- Holds four wear pads at the rear end of a sliding boom tube, one towards each side of the fixed tube around it.
- Datum: the sliding tube's rear end.
- Sliding tube: 60 x 60 x 2 mm, with a 6 mm cross pin 15 mm ahead of the datum.
- Fixed tube: square bore of 66 mm.
- Pads: 52 x 40 x 5.8 mm, each on a 1 mm shim. They bear on two 10 mm strips along their 40 mm edges, which run along the tube. Pad middles lie 24 mm behind the datum, with 0.1 mm of running clearance.
- Load: up to 2.5 kN on one pad, and 0.6 kN of drag along the tube.
- Greased, some grit.
- 180 a year, without a mould.

Four pockets facing four ways, on a plug, would need many set-ups to mill. Printing PA12 makes them in one piece without tooling.

The head is 64.6 mm square and 48 mm long. Its pockets are 6.2 mm deep, so pads on 1 mm shims stand 0.6 mm proud. End walls of 3.8 mm take their drag. Neighbouring pockets just meet at their inner corners, so the corner posts hang from those end walls and only locate the pads.

A 44 mm square bore runs right through and lets loose powder out. It leaves 4.1 mm walls, roughly under the pads' bearing strips. There 2.5 kN gives 2,500/(2 × 4.1 × 40) = 7.6 MPa.

The plug is 55.2 mm square and 60 mm long. The head's load bends it with 2.5 kN × 24 mm = 60 N m, under 4 MPa. It is bonded in, and the pin secures it.

The part in FreeCAD (millimetres):

```python
"""Slider."""

import FreeCAD as App
import Part
from FreeCAD import Vector

OUTER = 70
INNER = 60
BOOM_WALL = 2
OUTER_Y = (-530, 44)
INNER_Y = (-700, -4)
SLIDE_PLAY = 1.4
PLUG_PLAY = 0.8
SLIDER_L = OUTER_Y[1] - INNER_Y[1]
SLIDER_PLUG = 60
SLIDER_PIN_IN = 15
SLIDER_BORE = 44
WEAR_PAD = (52, 40, 5.8)
PAD_SHIM_T = 1
PAD_GAP = 0.2
PAD_PLAY = 0.4
X, Z = Vector(1, 0, 0), Vector(0, 0, 1)


def block(x0, x1, y0, y1, z0, z1, r):
    """A block, its upright edges rounded by r."""
    box = Part.makeBox(x1 - x0, y1 - y0, z1 - z0, Vector(x0, y0, z0))
    return box.makeFillet(r, [e for e in box.Edges if e.BoundBox.ZLength > 0.1])


def pad_places(z, face, way):
    """The middle of a wear pad's back on each of the four sides, with z towards its running face, which lies at face. With way = 1 the pad lies outside that face, with -1 inside."""
    back = App.Placement(Vector(0, face + way * WEAR_PAD[2], z), App.Rotation(X, 90 * way))
    return [App.Placement(Vector(0, 0, 0), App.Rotation(Z, 90 * k)) * back for k in range(4)]


REAR_PADS = pad_places(SLIDER_L / 2, OUTER / 2 - BOOM_WALL - PAD_GAP / 2, -1)


def pad_pockets(pads, below):
    width, length = WEAR_PAD[0] + PAD_PLAY, WEAR_PAD[1] + PAD_PLAY
    pocket = Part.makeBox(width, length, WEAR_PAD[2] + below + 1, Vector(-width / 2, -length / 2, -below))
    return [pocket.transformed(place.toMatrix()) for place in pads]


def make_slider():
    """Bonded and pinned in the inner tube; it carries the rear pads"""
    head, plug, bore = OUTER - 2 * BOOM_WALL - SLIDE_PLAY, INNER - 2 * BOOM_WALL - PLUG_PLAY, SLIDER_BORE / 2
    slider = block(-head / 2, head / 2, -head / 2, head / 2, 0, SLIDER_L, 4)
    slider = slider.fuse(block(-plug / 2, plug / 2, -plug / 2, plug / 2, -SLIDER_PLUG, 0, 4)).removeSplitter()
    ends = [e for e in slider.Edges if any(abs(e.CenterOfMass.z - z) < 1e-4 for z in (-SLIDER_PLUG, SLIDER_L))]
    slider = slider.makeChamfer(1, ends)
    slider = slider.cut(block(-bore, bore, -bore, bore, -SLIDER_PLUG, SLIDER_L, 10))
    slider = slider.cut(Part.makeCylinder(6.6 / 2, 2 * INNER, Vector(-INNER, 0, -SLIDER_PIN_IN), X))
    for pocket in pad_pockets(REAR_PADS, PAD_SHIM_T):
        slider = slider.cut(pocket)
    return slider.removeSplitter()


result = make_slider()
Part.show(result)
```
